We need the link between a welding robot's roll reducer and the fork of its wrist. Take the reducer's output face as zero, x forward, angles from the robot's left toward up.

At zero: a 63 mm recess, 4 mm deep, twelve M5 threads on a 74 mm circle from 15° in equal steps, and a 4 mm pin at 0°. A 54 mm guide tube is centred in your part, and its 83 mm flange seats at x = 12, under the same screws, which go in from the front. At x = 233: the fork, with a 100 mm recess 4 mm deep, a 6 mm pin at 180°, and M6 screws coming from the front on a 128 mm circle at 0, 65, 90, 115, 235, 270 and 305°.

A 24 mm and two 9 mm cables run through. A 5 mm gauge pin enters from the right at x = 10. Static bending at the reducer is about 110 N m and peak torsion 106 N m. Weight loads the whole arm. 400 a year.

Cables and screwdriver both need the middle, so this is a tube. A 100 mm body with an 86 mm bore lets a key reach all twelve M5 screws from the front. Its 7 mm wall bears 110 N m at about 2.5 MPa, so casting sets the wall, not strength.

A356 in the T6 temper keeps it light. At 400 a year a sand casting with one core is cheaper to tool than a die, and saves milling the hollow from a billet. Both ends are then machined.

At the rear a 12 mm floor carries the screws. It has a 63 mm spigot, a 54 mm fitted bore for the guide tube and a milled face for the tube's flange. At the front a 146 mm flange, 14 mm thick, is tapped right through for the M6 screws, and a 100 mm spigot centres the fork. The pins beside the spigots only set the angle. A flat-sided hollow rib runs along the left.

The part in OpenSCAD (millimetres):

```openscad
// Forearm neck. X runs forward along the roll axis, Y to the robot's left and Z up; the reducer's output face, the brief's zero, lies at x = 110.

$fn = 180;
eps = 0.01;

DRAFT = tan(1.2);
LEAD = 0.6;  // lead-in chamfer of seats and spigots
SLIP = 0.03;
POINT = tan(20);  // height of a drill's point over its radius: 140 degrees, and 118 in a jig
JIG_POINT = tan(31);
REAM = 0.2;

ZERO_HOLE = [5, 6];  // diameter and length
SMALL_PIN = [4, 12];
J4_OUTPUT_CIRCLE = 74;
J4_OUTPUT_X = 110;
J4_SCREW_CLEAR = 5.5;
GUIDE_TUBE_D = 54;
NECK_R = 48;
NECK_BORE = 86;
NECK_FLOOR = 122;
NECK_END = 343;
NECK_COLLAR = 56;
NECK_FLANGE_T = 14;
BELL_R = 73;
DUCT = [[0, 0, 50], [63, -27, 5], [63, 17, 5]];  // the flat-sided duct along the neck's left
DUCT_X = [113, 314];
NECK_SPIGOT = 100;
J4_SPIGOT_OUT = 63;
SPIGOT_H = 3;
NECK_CIRCLE = 128;
NECK_ANGLES = [0, 65, 90, 115, 235, 270, 305];
NECK_SCREW = 6;
NECK_PIN = [6, 16];
NECK_SCREW_FACE_X = NECK_FLOOR + 2;

// Stands a piece on the roll axis: its x along Y, its y along Z and its z forward.
module forward(x) {
    translate([x, 0, 0]) rotate([90, 0, 90]) children();
}

// The same, with its z pointing back.
module backward(x) {
    forward(x) mirror([0, 0, 1]) children();
}

// Places a piece on a bolt circle.
module ring(circle, angles) {
    for (a = angles)
        translate([circle / 2 * cos(a), circle / 2 * sin(a), 0]) children();
}

// The sketch inside the tangents of circles [u, v, r].
module outline(circles) {
    hull()
        for (c = circles)
            translate([c[0], c[1]]) circle(r = c[2]);
}

// Holes go down from z = 0.
module through_hole(d, depth) {
    translate([0, 0, -depth - eps]) cylinder(d = d, h = depth + 2 * eps);
}

module reamed_hole(d, depth, runout = 1, point = POINT) {
    core = (d - REAM) / 2;
    rotate_extrude()
        polygon(concat(
            [[0, eps], [d / 2, eps], [d / 2, -depth]],
            runout > 0 ? [[core, -depth], [core, -depth - runout]] : [],
            [[0, -depth - runout - core * point]]
        ));
}

module spigot(d) {
    rotate_extrude()
        polygon([[0, -eps], [d / 2, -eps], [d / 2, SPIGOT_H - LEAD], [d / 2 - LEAD, SPIGOT_H], [0, SPIGOT_H]]);
}

module duct() {
    reach = 80;
    intersection() {
        forward(DUCT_X[0] - 1) linear_extrude(DUCT_X[1] - DUCT_X[0] + 2) outline(DUCT);
        // ends drafted both ways from the parting at y = 0
        translate([0, 0, -70]) linear_extrude(140)
            polygon([
                [DUCT_X[0], 0], [DUCT_X[0] + DRAFT * reach, -reach],
                [DUCT_X[1] - DRAFT * reach, -reach], [DUCT_X[1], 0],
                [DUCT_X[1] - DRAFT * reach, reach], [DUCT_X[0] + DRAFT * reach, reach]
            ]);
    }
}

module neck_skin() {
    back = NECK_END - NECK_FLANGE_T;
    fillet = 4;  // where the neck flares into the collar
    flare = atan2(NECK_COLLAR - NECK_R, 11);
    bend = back - 14 - fillet * tan(flare / 2);
    forward(0) rotate_extrude()
        polygon(concat(
            [[0, J4_OUTPUT_X], [NECK_R, J4_OUTPUT_X]],
            [for (k = [0:8]) [NECK_R + fillet * (1 - cos(flare * k / 8)), bend + fillet * sin(flare * k / 8)]],
            [[NECK_COLLAR, back - 3], [NECK_COLLAR, back], [BELL_R, back], [BELL_R, NECK_END], [0, NECK_END]]
        ));
    duct();
}

module neck_room() {
    forward(NECK_SCREW_FACE_X) cylinder(d = NECK_BORE, h = NECK_END + 8 - NECK_SCREW_FACE_X);
    forward(DUCT_X[0] + 22) linear_extrude(DUCT_X[1] - DUCT_X[0] - 32)
        outline([
            [0, 0, NECK_BORE / 2 - 1],
            for (c = [DUCT[1], DUCT[2]]) [c[0] - 5, c[1] * 0.85, 4]
        ]);
}

module neck_seat() {
    r = GUIDE_TUBE_D / 2;
    depth = NECK_FLOOR - J4_OUTPUT_X + SPIGOT_H;
    backward(J4_OUTPUT_X - SPIGOT_H) rotate_extrude()
        polygon([[0, eps], [r + LEAD, eps], [r + LEAD, 0], [r, -LEAD], [r, -depth - eps], [0, -depth - eps]]);
}

module neck_screw_face() {
    forward(NECK_FLOOR) cylinder(d = NECK_BORE - 2, h = NECK_SCREW_FACE_X - NECK_FLOOR + eps);
}

module neck() {
    difference() {
        union() {
            neck_skin();
            backward(J4_OUTPUT_X) spigot(J4_SPIGOT_OUT - SLIP);
            forward(NECK_END) spigot(NECK_SPIGOT - SLIP);
        }
        neck_room();
        neck_seat();
        neck_screw_face();

        // J4 output: screws and pin
        backward(J4_OUTPUT_X) {
            ring(J4_OUTPUT_CIRCLE, [15:30:345]) through_hole(J4_SCREW_CLEAR, NECK_FLOOR - J4_OUTPUT_X);
            ring(J4_OUTPUT_CIRCLE, [0]) reamed_hole(SMALL_PIN[0], SMALL_PIN[1] / 2);
        }

        // neck flange: tapped holes, drawn at their major diameter, and pin
        forward(NECK_END) {
            ring(NECK_CIRCLE, NECK_ANGLES) through_hole(NECK_SCREW, NECK_FLANGE_T);
            ring(NECK_CIRCLE, [180]) reamed_hole(NECK_PIN[0], NECK_PIN[1] / 2);
        }

        // one of the two holes at J4 that lie in line when it stands at zero: a gauge with two pins then enters both
        translate([J4_OUTPUT_X + 10, -DUCT[0][2] - 1, 0]) rotate([90, 0, 0])
            reamed_hole(ZERO_HOLE[0], ZERO_HOLE[1], runout = 0, point = JIG_POINT);
    }
}

neck();
```
